- Holds the front hinge pin of a boat's hatch lid, and fills the notch in the lid's corner. 120 a year.
- Datum: pin axis, the lid's notch face, deck surface (x inboard, y forward, z up), in mm. The hinge is on the boat's starboard side.
- Pin: 3 across, fixed in the lid, at z 6; it stands out 8 forward and turns in the block.
- Lid: from z 2 to 10. Its outer edge is at x -4 and its notch side at x 6. The notch's inner corner has R2.5. The outer corner is an arc of R45 that starts at y 30; the top edge has R3.
- The lid swings up and over by 155 degrees.
- Deck: M3 threads below at x 0.75, y 14 and 26; a rubber seal 0.8 thick when squeezed.
- Pull on the pin: about 20 N upward. Sun and rain.

The lid's side sweeps round the pin at a radius of 6 mm. A square inner top edge on this block would reach 6.8 mm and jam it. I round that edge to R3.5, which brings it within 5.6 mm.

In the notch's inner corner that isn't enough. The lid has R2.5 there, so at y 0.6 it sweeps at only 5.1 mm, and a block with R2.5 on its upright corner alone would reach 5.1 mm too. The two would touch, and bind once the lid shifts forward along the pin's axis. The play lets it shift by 0.5 mm. It then sweeps at 3.5 mm past the block's end, where a square top edge would stand at 4 mm or more. So the R2.5 runs on from the upright corner round the edge of that end, over the top and down the outer side. Even with the lid fully forward, block and lid then curve alike, and 6 - 5.6 = 0.4 mm is left between them.

The rest follows the lid's outline, so the closed hatch looks nearly whole: 9.5 mm wide, 47 long, tapering forward with the corner arc, and level with the lid on top. There is 0.5 mm of play to both faces of the notch.

The curved shape and the small number suit nylon powder printing, and PA12 runs well on a steel pin. The pin's hole is 3.2 mm across and blind, ending 1 mm beyond the pin. The bearing pressure is 20 / (3 x 7.5) = 0.9 MPa. Two M3 heads sink into counterbores 6.5 mm wide and 3 deep, with about 1.5 mm of wall on either side at their floor.

CAD program (FreeCAD, mm):

```python
"""Fore hinge block. The origin is the middle of the hatch, on the lid's underside, 2 above the deck; x runs inboard, y aft, z up.
The pin's axis is at x -124, z 4, and the lid's notch face at y -120."""

import FreeCAD as App
import Part
from FreeCAD import Vector

CLEAR = {3: 3.4, 4: 4.5, 5: 5.5, 6: 6.6}  # clearance holes
GASKET_FIT = 0.8
HATCH_W = 256
HATCH_L = 390
HATCH_R = 45
HATCH_T = 8
HATCH_GAP = 2
HATCH_EDGE = 3
HINGE_X, HINGE_NOTCH_X, HINGE_STEP_Y, HINGE_PLAY = 4 - HATCH_W / 2, 10 - HATCH_W / 2, 120, 0.5
HINGE_PIN_D = 3
HINGE_PIN_L = 20
HINGE_PIN_IN = 12
HINGE_SCREW_YS = (134, 146)
HINGE_SCREW_X = (HINGE_NOTCH_X - HINGE_PLAY - HATCH_W / 2) / 2
HINGE_HEAD_D, HINGE_HEAD_H = 6.5, 3  # counterbores, as wide as DIN 974 has them for M3
NOTCH_R = 2.5


def hatch_outline(inset):
    """Width, length and corner radius of the hatch, moved inset inward."""
    return HATCH_W - 2 * inset, HATCH_L - 2 * inset, HATCH_R - inset


def hatch_slab(below=0):
    width, length, radius = hatch_outline(0)
    height = HATCH_T + below
    slab = Part.makeBox(width, length, height, Vector(-width / 2, -length / 2, -below))
    slab = slab.makeFillet(radius, [e for e in slab.Edges if abs(e.Length - height) < 0.01])
    return slab.makeFillet(HATCH_EDGE, [e for e in slab.Edges if e.CenterOfMass.z > HATCH_T - 0.01])


def make_aft_hinge_block():
    """It fills the notch at the lid's corner, and carries the hinge pin."""
    x_max = HINGE_NOTCH_X - HINGE_PLAY
    y_min = HINGE_STEP_Y + HINGE_PLAY

    outline = Part.makeBox(HATCH_R, HATCH_R + 2, 4 * HATCH_T, Vector(x_max - HATCH_R, y_min, -2 * HATCH_T))
    corners = [e for e in outline.Edges
               if e.BoundBox.ZLength > HATCH_T and e.CenterOfMass.y > y_min + 1]
    outline = outline.makeFillet(NOTCH_R, corners)
    block = hatch_slab(HATCH_GAP - GASKET_FIT).common(outline)

    # the lid swings over this edge
    swing = Part.makeBox(HATCH_R, HATCH_L, HATCH_R, Vector(x_max - HATCH_R, 0, HATCH_T - HATCH_R))
    swing = swing.makeFillet(HATCH_EDGE + 0.5, [e for e in swing.Edges if e.Length > HATCH_R + 1])
    block = block.common(swing)

    # the notch's inner corner swings round this end; its foot stays square
    end_edges = [e for e in block.Edges
                 if e.CenterOfMass.y < y_min + 0.01 and e.CenterOfMass.z > 0]
    block = block.makeFillet(NOTCH_R, end_edges)

    holes = [Part.makeCylinder(HINGE_PIN_D / 2 + 0.1, HINGE_PIN_L - HINGE_PIN_IN + 1,
                               Vector(HINGE_X, HINGE_STEP_Y, HATCH_T / 2), Vector(0, 1, 0))]
    for y in HINGE_SCREW_YS:
        holes.append(Part.makeCylinder(CLEAR[3] / 2, HATCH_T + HATCH_GAP, Vector(HINGE_SCREW_X, y, -HATCH_GAP)))
        holes.append(Part.makeCylinder(HINGE_HEAD_D / 2, HINGE_HEAD_H + 1,
                                       Vector(HINGE_SCREW_X, y, HATCH_T - HINGE_HEAD_H)))
    for hole in holes:
        block = block.cut(hole)
    return block


result = make_aft_hinge_block().mirror(Vector(0, 0, 0), Vector(0, 1, 0))
Part.show(result)
```
